On a height gauge, this block is locked to the upright so that a nut in it can move the slider below. Sideways sizes are from the upright's middle, heights from the block's lower face.

- Upright: 33 x 10 mm; the scale on its front, 17 mm wide, stays untouched.
- Right edge: a bronze strip needs 1.5 mm of room. Its end hooks lie 33.8 mm apart and go over the block.
- An M5 thumb screw from the right presses the strip with 300 N at mid-height. Locked, its knob is 27.8 mm out.
- Left: an M5 stud, 27 mm out in the upright's mid-plane, carries a nut 15 mm across and 16.9 mm long. Fingers turn the nut; it may not travel.
- The stud's 7 mm head must be stopped at 26.5 mm.
- A slider tab, up to 11 mm left of the middle and just behind the upright, stops on the lower face.
- Feed force 30 N; 2,000 a year.

The block is a channel round the upright, milled from 420 stainless. Its way is 34.5 mm wide, for upright and strip, and 10.1 mm deep. The front opens 30 mm wide between two lips, clear of the scale and wide enough for a T-slot cutter.

It is 14 mm thick, which leaves a back wall of 1.95 mm. The 300 N of the lock acts 6 mm from that wall's middle and bends it to about 300 x 6 / 21 = 86 MPa, which this steel carries easily. The wall also meets the slider's tab.

The length is 33 mm, so the strip's hooks pass over with 0.4 mm at each end. On the left a 17 mm slot holds the nut with 0.1 mm of play between two 8 mm ears. The ears end 33.5 mm out, so the nut stands 1 mm proud for the fingers. Their outer corners have a 6 mm radius.

The stud passes through 5.3 mm holes. A 7.5 mm counterbore, 6.5 mm deep, stops its head at 26.5 mm.

CAD program (FreeCAD, mm):

```python
"""Carriage. z = 0 is its mid-height, so the lower face is at z = -16.5; the front faces -Y."""

import FreeCAD as App
import Part
from FreeCAD import Vector

BEAM_W = 33
BEAM_T = 10
GUIDE_W, GUIDE_T, CARRIAGE_MOUTH = 50, 14, 30
PLAY = 0.05
GIB_ROOM = 1.5
CARRIAGE_L, EAR_X, EAR_R, NUT_SLOT, NUT_SLOT_X = 33, -33.5, 6, 17, -19
STUD_X = -27
STUD_SINK = 6.5
THUMB_D = 5


def channel(mouth):
    """The way for beam and gib, open to the front between two lips."""
    way_t = BEAM_T + 2 * PLAY
    way = Part.makeBox(BEAM_W + GIB_ROOM, way_t, CARRIAGE_L,
                       Vector(-BEAM_W / 2, -way_t / 2, -CARRIAGE_L / 2))
    opening = Part.makeBox(mouth, GUIDE_T, CARRIAGE_L,
                           Vector(-mouth / 2, -GUIDE_T, -CARRIAGE_L / 2))
    return way.fuse(opening).removeSplitter()


carriage = Part.makeBox(GUIDE_W / 2 - EAR_X, GUIDE_T, CARRIAGE_L,
                        Vector(EAR_X, -GUIDE_T / 2, -CARRIAGE_L / 2))
ear_edges = [e for e in carriage.Edges
             if e.CenterOfMass.x < EAR_X + 0.01 and e.BoundBox.ZLength > 1]
carriage = carriage.makeFillet(EAR_R, ear_edges)
carriage = carriage.cut(channel(CARRIAGE_MOUTH))

nut_slot = Part.makeBox(-EAR_X, GUIDE_T, NUT_SLOT,
                        Vector(NUT_SLOT_X + EAR_X, -GUIDE_T / 2, -NUT_SLOT / 2))
carriage = carriage.cut(nut_slot)

top = Vector(STUD_X, 0, CARRIAGE_L / 2)
down = Vector(0, 0, -1)
carriage = carriage.cut(Part.makeCylinder(5.3 / 2, CARRIAGE_L + 1, top, down))
carriage = carriage.cut(Part.makeCylinder(7.5 / 2, STUD_SINK, top, down))

thumb_hole = Part.makeCylinder(THUMB_D / 2, GUIDE_W / 2,
                               Vector(GUIDE_W / 2, 0, 0), Vector(-1, 0, 0))
carriage = carriage.cut(thumb_hole)

result = carriage.removeSplitter()
Part.show(result)
```
